When a short circuit pulls in the magnet of our miniature circuit breaker, something has to carry the plunger's 3 mm stroke out to the trip lever. That is this part. Measure everything from the plunger's tip face, at rest. The face is 3 mm across and has a blind hole, 1.44 mm wide and 3 mm deep. Ahead of it stands a fixed steel core, bored at least 3.1 mm wide up to 6.6 mm, then 1.8 mm wide up to 8.4 mm. With the contacts closed, the lever waits at 9.9 mm. A return spring, 2.6 mm outside and 2.2 mm inside, stands on the core's seat at 6.6 mm. It is 5.8 mm long at rest and has to push the plunger back. The magnet pulls about 2.2 N at 50 A (estimate). The breaker must also break 10 kA, which saturates the magnet's steel; the plunger is 6 mm thick. The core is live, and the moving contact lies just beyond the lever. We need 1,000,000 a year.

The rod runs through the gap that the magnet has to close. Steel would lead the flux past that gap and weaken the pull, and would carry live metal towards the moving contact. So it is injection moulded in glass-filled flame-retardant PBT.

It is 1.5 mm thick and 12.6 mm long. The first 3 mm stand in the plunger's hole and are thinned to 1.38 mm. At the full 1.5 mm they would be 0.06 mm too tight: that squeezes the rod by 0.06 / 1.5 = 4%, while this plastic breaks at about 2.5% when stretched, so the rod would be shaved or crushed as it is pressed in. At 1.38 mm they are 0.06 mm loose and go in unsqueezed even if rod and hole are each 0.03 mm off, and the spring holds the rod in place. Then comes a collar, 2.6 mm across and 0.8 mm thick, which rests on the plunger's face. The return spring bears on the collar, so it returns the plunger and keeps the rod seated as well. The collar has 0.25 mm of air all round in the core's bore, and the rod 0.15 mm in the narrow hole, less the 0.03 mm that the rod can shift in the plunger.

The free end stands at 9.6 mm, 0.3 mm short of the lever. The latch is therefore untouched at rest, and 2.7 mm of the stroke is left to push it. At 50 A the load is light: 2.2 N / 1.77 mm² = 1.2 MPa. In a short circuit the steel saturates at about 2 T, which pulls about 1.6 N/mm² × 28.3 mm² = 45 N, or 25 MPa in the rod, and 45 N / 1.50 mm² = 30 MPa in its thinned end if the collar carries none of it. That is no upper limit: the coil's own field still grows with the current, and pulls the saturated plunger harder. The plastic stands about 100 MPa. Even without the core's hole to guide it, the rod would buckle only at π² × 9,000 MPa × 0.249 mm⁴ / (2 × 8.8 mm)² = 71 N. The blow on the lever comes on top, and short-circuit tests at 10 kA must show that the rod survives both the full pull and the blow. Both ends are chamfered 0.15 mm.

CAD program (OpenSCAD, mm):

```openscad
// Striker. The plunger spring bears on its collar, and so keeps it seated.
// Z = 0 is the rod's end inside the plunger, 3 mm behind the plunger's tip face; Z points to the lever.

$fn = 96;

striker_d = 1.5;
striker_l = 12.6;
striker_seat = 3;
seat_d = 1.38;  // loose in the plunger's hole of 1.44: a press fit would crush the plastic
collar_t = 0.8;
plunger_spring = [0.2, 2.6, 8, 10, 5.8];

// Its first end_l are end_d thick.
module rod(d, length, end_d, end_l) {
    c = d / 10;
    rotate_extrude()
        polygon([
            [0, 0],
            [end_d / 2 - c, 0],
            [end_d / 2, c],
            [end_d / 2, end_l],
            [d / 2, end_l],
            [d / 2, length - c],
            [d / 2 - c, length],
            [0, length]
        ]);
}

union() {
    rod(striker_d, striker_l, seat_d, striker_seat + collar_t / 2);  // the step lies inside the collar
    translate([0, 0, striker_seat])
        cylinder(d = plunger_spring[1], h = collar_t);
}
```
